The rear closure of an underwater lamp also carries the whole lamp, about 0.9 kg and reaching 167 mm forward from its mounting. Datum: the lamp body's rear face and axis.

- Body: 50 mm bore, 63.5 mm outside, four M2.5 threads on a 56.6 mm circle at 45°.
- Mounting: flat pad behind, with two M5 screws 38 mm apart that reach 8 mm in. Their line is turned 17° one way from the body's reference on the left lamp and 17° the other way on the right. One part must fit both.
- Cable socket: M10 × 1 on the axis, sealed on the rear face.
- Circuit board: 46 mm across, inside, on 5 mm spacers with M3 screws 34 mm apart, square to the reference.
- 5 bar outside, dry inside.
- Two per crawler, 120 a year.

Sealing, mounting and wiring meet in this piece, so it is a solid stepped disc of 6061, turned and then drilled from both faces.

A 7 mm spigot, 0.05 mm under the bore, carries one O-ring in a groove 1.15 mm deep. A radial seal does not depend on how hard the small M2.5 screws pull. The 8 mm flange takes the water's load on the body's face.

Spigot and flange together give 15 mm, which the mounting threads need. The M5 holes have 9.6 mm of thread and end about 3 mm short of the inside, so they open no leak path. There are four of them, two at +17° and two at −17°. Either lamp uses its own pair.

The socket's M10 hole goes right through on the axis. Two blind M3 holes in the spigot's face hold the board. The M2.5 heads are sunk 2.8 mm, clear of the mounting pad.

The part in build123d (millimetres):

```python
"""Lamp cap. z runs rearward on the lamp's axis from the lamp's front, so the body's rear face lies at z = 159; x is the body's reference."""

import math
from functools import cache
from build123d import *

PITCH = {2: 0.4, 2.5: 0.45, 3: 0.5, 4: 0.7, 5: 0.8, 6: 1, 8: 1.25, 10: 1.5, 12: 1.75}
CLEARANCE = {2: 2.4, 2.5: 2.9, 3: 3.4, 4: 4.5, 5: 5.5, 6: 6.6, 8: 9}
COUNTERBORE = {2: 4.3, 2.5: 5, 3: 6, 4: 7.6, 5: 9.5, 6: 11, 8: 14.5}
LEAD_IN = 0.5
PLAY = 0.05
GROOVE_W = 2.15
GROOVE_H = 1.15
SOCKET_D = 10
LAMP_MOUNT = 19
LAMP_L = 167
LAMP_D = 63.5
LAMP_BORE = 50
LAMP_CAP_T = 8
LAMP_SPIGOT = 7
BEZEL_TURN = 17
LAMP_PCD = 56.6
LAMP_BOARD_HOLES = [(0, -17), (0, 17)]
X, Y, Z, CUT = Vector(1, 0, 0), Vector(0, 1, 0), Vector(0, 0, 1), Mode.SUBTRACT


def polar(r, degrees):
    return r * math.cos(math.radians(degrees)), r * math.sin(math.radians(degrees))


def ring_of(r, count, start=0):
    return [polar(r, start + k * 360 / count) for k in range(count)]


def at(point, way=Z, x_dir=None):
    """A place whose z points along way."""
    return Location(Plane(origin=point, z_dir=way, x_dir=x_dir or (Y if abs(Vector(way).X) > 0.9 else X - Vector(way) * Vector(way).X)))


def joined(bends):
    """The face inside a ring of arcs (start, middle, end) with straight lines between them."""
    edges = []
    for (a, m, b), (c, _, _) in zip(bends, bends[1:] + bends[:1]):
        straight = (b - c).length > 1e-4
        if (a - b).length > 1e-4:
            edges.append(Edge.make_three_point_arc(a, m, b if straight else c))
        if straight:
            edges.append(Edge.make_line(b, c))
    with BuildSketch() as sketch:
        make_face(edges)
    return sketch.sketch


def outline(*corners):
    """A polygon of corners (u, v), or (u, v, radius) where one is rounded."""
    points, bends = [Vector(c[0], c[1]) for c in corners], []
    for k, (p, corner) in enumerate(zip(points, corners)):
        if len(corner) == 2:
            bends.append((p, p, p))
            continue
        a, b, r = (points[k - 1] - p).normalized(), (points[(k + 1) % len(points)] - p).normalized(), corner[2]
        half = math.acos(a.dot(b)) / 2
        bends.append((p + a * (r / math.tan(half)), p + (a + b).normalized() * (r / math.sin(half) - r), p + b * (r / math.tan(half))))
    return joined(bends)


def turned(*corners, axis=Axis.Z, mode=Mode.ADD):
    """Revolves an outline of (radius, place along the axis)."""
    revolve((Plane.XZ if axis == Axis.Z else Plane.XY) * outline(*corners), axis, mode=mode)


@cache
def cutter(*profile):
    with BuildPart() as tool:
        turned((0, profile[0][1]), *profile, *([(0, profile[-1][1])] if profile[-1][0] else []))
    return tool.part


def sunk(points, way, *profile):
    """Cuts a hole of (radius, depth) steps at each point, going in along way."""
    add([at(p, way) * cutter(*profile) for p in points], mode=CUT)


def point_of(d):
    return d / 2 * math.tan(math.radians(20))


def drilled(points, way, d, depth):
    sunk(points, way, (d / 2, 0), (d / 2, depth), (0, depth + point_of(d)))


def tapped(points, way, d, depth, pitch=None):
    """A blind thread; the tap drill goes two pitches deeper."""
    pitch = pitch or PITCH[d]
    core, end = round(d - pitch + 0.01, 1), depth + 2 * pitch
    sunk(points, way, (d / 2, 0), (d / 2, depth), (core / 2, depth), (core / 2, end), (0, end + point_of(core)))


def screw_holes(points, way, d, length, sink=0):
    """Clearance holes, counterbored sink deep."""
    head = [(COUNTERBORE[d] / 2, 0), (COUNTERBORE[d] / 2, sink)] if sink else []
    sunk(points, way, *head, (CLEARANCE[d] / 2, sink), (CLEARANCE[d] / 2, length))


def ring_groove(r, start):
    """The corners of an O-ring groove in a spigot of radius r."""
    return (r, start), (r - GROOVE_H, start), (r - GROOVE_H, start + GROOVE_W), (r, start + GROOVE_W)


def lamp_cap_blank():
    r, face = (LAMP_BORE - PLAY) / 2, LAMP_L - LAMP_CAP_T
    tip = face - LAMP_SPIGOT
    with BuildPart() as p:
        turned((0, tip), (r - LEAD_IN, tip), (r, tip + LEAD_IN), *ring_groove(r, tip + 2.5), (r, face), (LAMP_D / 2, face), (LAMP_D / 2, LAMP_L - 0.3), (LAMP_D / 2 - 0.3, LAMP_L), (0, LAMP_L))
    return p.part


with BuildPart() as p:
    add(lamp_cap_blank())
    screw_holes([(x, y, LAMP_L) for x, y in ring_of(LAMP_PCD / 2, 4, 45)], -Z, 2.5, LAMP_CAP_T, 2.8)
    tapped([(x, y, LAMP_L) for k in (-1, 1) for x, y in ring_of(LAMP_MOUNT, 2, k * BEZEL_TURN)], -Z, 5, 9.6)
    drilled([(0, 0, LAMP_L)], -Z, SOCKET_D, LAMP_CAP_T + LAMP_SPIGOT)
    tapped([(x, y, LAMP_L - LAMP_CAP_T - LAMP_SPIGOT) for x, y in LAMP_BOARD_HOLES], Z, 3, 7)

result = p.part
```
